A robot arm stands on a round plate held above the bench by three magnets, 120° apart. Three identical pieces, one between each pair of magnets, join magnets and plate. Heights are from the bench, other sizes from the stand's vertical axis.

- Magnets: 58 mm wide, 48 mm long, 56 mm high, centred at 111 mm radius. Each flank has two M6 threads, 11 mm up, at 99 and 128 mm along the magnet's radius.
- Round plate: underside at 64 mm. Per piece it has two M6 threads, 48 mm out from the axis and 28 mm to each side of the piece's middle.
- Only the magnets may touch the bench.
- Load: the arm's overturning moment of 150 N m puts up to 2.1 kN, up or down, on one piece's pair of plate screws.
- Splashes and workshop dirt; handled when the stand is carried.
- 3,000 a year.

One piece has to meet two magnet flanks and a horizontal plate, so I cut it from sheet and bend it three times. Two wings turn 30° from the web to lie flat on the flanks, and a tab folds inward under the round plate. Stainless 304 needs no coating against splashes.

The tab sets the thickness. Its screws sit 20 mm inside the middle of the web, so 2,100 N bends a section 92 mm wide. At 4 mm that is 42,000 / 245 = 171 MPa, below the steel's yield of about 210 MPa. At 3 mm it would be over 300 MPa.

A 4 mm relief notch at each end of the tab keeps its bend from tearing into the web. The lower edge stays 1 mm off the bench, so the magnets seat first. All screw holes are 7 mm for M6, which takes up the spread of three bends. Wing corners are rounded 2 mm for the hands, and a 54 by 28 mm slot opens the web.

The model, in FreeCAD:

```python
"""Side plate. One side of the frame: a slotted web, two wings for the magnets and, between two relief notches, a tab for the round plate."""

import FreeCAD as App
import Part
from FreeCAD import Vector
from math import cos, radians, sin, tan

MOUNT_Z = 76  # bench to the top of the round plate
STAND_PLATE = 12
FRAME_SHEET, FRAME_BEND, FRAME_FACE, FRAME_BOTTOM, FRAME_TOP, FRAME_REACH = 4, 4, 70, 1, 55, 138
WING_ANGLE, SLOT_LENGTH, SLOT_HEIGHT, SLOT_Z, TAB_WIDTH = 30, 54, 28, 28, 92
TAB_RELIEF, WING_CORNER = 4, 2
TAB_LENGTH = 32
TAB_HOLE_X = 28
TAB_HOLE_Y = 48
STAND_HOLE = 7
WING_HOLES = (99, 128)
WING_HOLE_Z = 11
MAGNET_WIDTH = 58


def polar(r, angle):
    return Vector(r * cos(radians(angle)), r * sin(radians(angle)), 0)


WING_FACE = MAGNET_WIDTH / 2 + FRAME_SHEET
WING_CORNER_X = (FRAME_FACE * cos(radians(WING_ANGLE)) - WING_FACE) / sin(radians(WING_ANGLE))
WING_ROOT = WING_CORNER_X * cos(radians(WING_ANGLE)) + FRAME_FACE * sin(radians(WING_ANGLE))
FRAME_DECK = MOUNT_Z - STAND_PLATE


def wing_screw_seats():
    """On the side plate that faces -y."""
    seats = []
    for hand in (1, -1):
        angle = -90 + hand * (90 - WING_ANGLE)
        inward = polar(hand, angle + 90)
        for r in WING_HOLES:
            seats.append((polar(r, angle) - inward * WING_FACE + Vector(0, 0, WING_HOLE_Z), inward))
    return seats


t, outside = FRAME_SHEET, FRAME_BEND + FRAME_SHEET
along, across = polar(1, -WING_ANGLE), polar(1, 90 - WING_ANGLE)
front = Vector(WING_CORNER_X, -FRAME_FACE, FRAME_BOTTOM)
tip = front + along * (FRAME_REACH - WING_ROOT)

# half of the bent plate, from the middle to the tip of one wing
bend = front - Vector(FRAME_BEND * tan(radians(WING_ANGLE / 2)), FRAME_BEND, 0)
middle = polar(1, 90 - WING_ANGLE / 2)
front_start, front_end = bend + Vector(0, FRAME_BEND, 0), bend + across * FRAME_BEND
back_start, back_end = bend + Vector(0, outside, 0), bend + across * outside
front_middle = Vector(0, -FRAME_FACE, FRAME_BOTTOM)
back_middle = Vector(0, t - FRAME_FACE, FRAME_BOTTOM)
plan = Part.Wire([
    Part.makeLine(front_middle, front_start),
    Part.Arc(front_start, bend + middle * FRAME_BEND, front_end).toShape(),
    Part.makeLine(front_end, tip),
    Part.makeLine(tip, tip + across * t),
    Part.makeLine(tip + across * t, back_end),
    Part.Arc(back_end, bend + middle * outside, back_start).toShape(),
    Part.makeLine(back_start, back_middle),
    Part.makeLine(back_middle, front_middle),
])
half = Part.Face(plan).extrude(Vector(0, 0, FRAME_TOP - FRAME_BOTTOM))
corners = [e for e in half.Edges if e.CenterOfMass.x > tip.x + 0.01 and e.Length < t + 0.01]
half = half.makeFillet(WING_CORNER, corners)
plate = half.fuse(half.mirror(Vector(0, 0, 0), Vector(1, 0, 0)))


def tab_point(y, z):
    return Vector(-TAB_WIDTH / 2, y, z)


bend_y, bend_z = outside - FRAME_FACE, FRAME_DECK - outside
slant = cos(radians(45))
tab = Part.Wire([
    Part.makeLine(tab_point(-FRAME_FACE, FRAME_TOP), tab_point(t - FRAME_FACE, FRAME_TOP)),
    Part.makeLine(tab_point(t - FRAME_FACE, FRAME_TOP), tab_point(t - FRAME_FACE, bend_z)),
    Part.Arc(tab_point(t - FRAME_FACE, bend_z),
             tab_point(bend_y - FRAME_BEND * slant, bend_z + FRAME_BEND * slant),
             tab_point(bend_y, FRAME_DECK - t)).toShape(),
    Part.makeLine(tab_point(bend_y, FRAME_DECK - t), tab_point(TAB_LENGTH - FRAME_FACE, FRAME_DECK - t)),
    Part.makeLine(tab_point(TAB_LENGTH - FRAME_FACE, FRAME_DECK - t), tab_point(TAB_LENGTH - FRAME_FACE, FRAME_DECK)),
    Part.makeLine(tab_point(TAB_LENGTH - FRAME_FACE, FRAME_DECK), tab_point(bend_y, FRAME_DECK)),
    Part.Arc(tab_point(bend_y, FRAME_DECK),
             tab_point(bend_y - outside * slant, bend_z + outside * slant),
             tab_point(-FRAME_FACE, bend_z)).toShape(),
    Part.makeLine(tab_point(-FRAME_FACE, bend_z), tab_point(-FRAME_FACE, FRAME_TOP)),
])
part = plate.fuse(Part.Face(tab).extrude(Vector(TAB_WIDTH, 0, 0))).removeSplitter()

# slot
r = SLOT_HEIGHT / 2
x = SLOT_LENGTH / 2 - r
low_left, low_right = Vector(-x, -FRAME_FACE, SLOT_Z - r), Vector(x, -FRAME_FACE, SLOT_Z - r)
high_left, high_right = Vector(-x, -FRAME_FACE, SLOT_Z + r), Vector(x, -FRAME_FACE, SLOT_Z + r)
slot = Part.Wire([
    Part.makeLine(low_left, low_right),
    Part.Arc(low_right, Vector(x + r, -FRAME_FACE, SLOT_Z), high_right).toShape(),
    Part.makeLine(high_right, high_left),
    Part.Arc(high_left, Vector(-x - r, -FRAME_FACE, SLOT_Z), low_left).toShape(),
])
cuts = [Part.Face(slot).extrude(Vector(0, t, 0))]

# relief notches
for x in (-TAB_WIDTH / 2 - TAB_RELIEF, TAB_WIDTH / 2):
    cuts.append(Part.makeBox(TAB_RELIEF, t, TAB_RELIEF, Vector(x, -FRAME_FACE, FRAME_TOP - TAB_RELIEF)))

# screw holes
for x in (-TAB_HOLE_X, TAB_HOLE_X):
    cuts.append(Part.makeCylinder(STAND_HOLE / 2, t, Vector(x, -TAB_HOLE_Y, FRAME_DECK - t)))
for seat, inward in wing_screw_seats():
    cuts.append(Part.makeCylinder(STAND_HOLE / 2, t, seat, inward))

for tool in cuts:
    part = part.cut(tool)

result = part.removeSplitter()
Part.show(result)
```
